A short mast carries the cameras of an unmanned crawler. Its steel tube, 44.45 mm outside with a 3 mm wall, stands on a folded steel stool and is welded there. Please design a reinforcement for that joint.

Datum: the stool's top face and the tube's axis. The top is 9.5 mm plate, 70 mm long and 150 mm wide over its bends, of which the middle 81 mm are flat, with a 24 mm cable hole on the axis. The tube stands on it directly. The cameras begin 470 mm higher up, so at least 400 mm of tube is free.

A branch may pull with 1 kN, 520 mm above the stool, from any side. The vehicle also shakes the mast for thousands of hours, so the joint must not crack. Outdoors, painted. One a vehicle, twelve a year.

The branch bends the foot with 1 kN x 0.52 m = 520 Nm. A weld straight round the tube would carry all of it on a 44 mm circle, at the spot where shaking does most harm.

A collar widens that circle. At 68 mm, a weld of the same throat would resist (68 / 44.45)² = 2.3 times the bending. But the top is only 70 mm long, and on those two sides the bead would run out to the plate's edge: 1 mm would be left for it, where a 3 mm throat needs a leg of 4.2 mm. So a 68 mm collar couldn't get its full weld just where bending along the top pulls hardest. The foot is therefore 60 mm across. That leaves 5 mm for the bead, and the weld still resists (60 / 44.45)² = 1.8 times the bending.

The collar is 34 mm high. Its lowest 12 mm are cylindrical; above that it tapers to a lip 3 mm thick, as thick as the tube's wall. Stiffness thus changes gradually, and the upper weld joins two equal thicknesses.

That upper weld still lies on the tube's 44 mm circle and takes 1 kN x 0.486 m = 486 Nm, so the collar spares it only 7%. With a 2.1 mm throat it sees 486,000 / (π x 22.2² x 2.1) = 150 N/mm² from the branch; a fillet in S355 bears about 240. How hard the vehicle shakes the mast isn't known in figures, so whether this weld lasts is open: strain gauges beside it must show that on the first vehicle.

The bore is 44.75 mm, so the tube slides in with 0.3 mm of play and stands square for welding.

It is turned from S355 bar, which welds well to both neighbours. For twelve a year that needs no tooling.

CAD program (CadQuery, mm):

```python
"""Mast collar."""

import cadquery as cq

MAST_D = 44.45

bore = MAST_D / 2 + 0.15

result = (
    cq.Workplane("XZ")
    .polyline([(bore, 0), (30, 0), (30, 12), (bore + 3, 34), (bore, 34)])
    .close()
    .revolve(360, (0, 0, 0), (0, 1, 0))  # the foot leaves 5 for the weld on the 70 long top
)
```
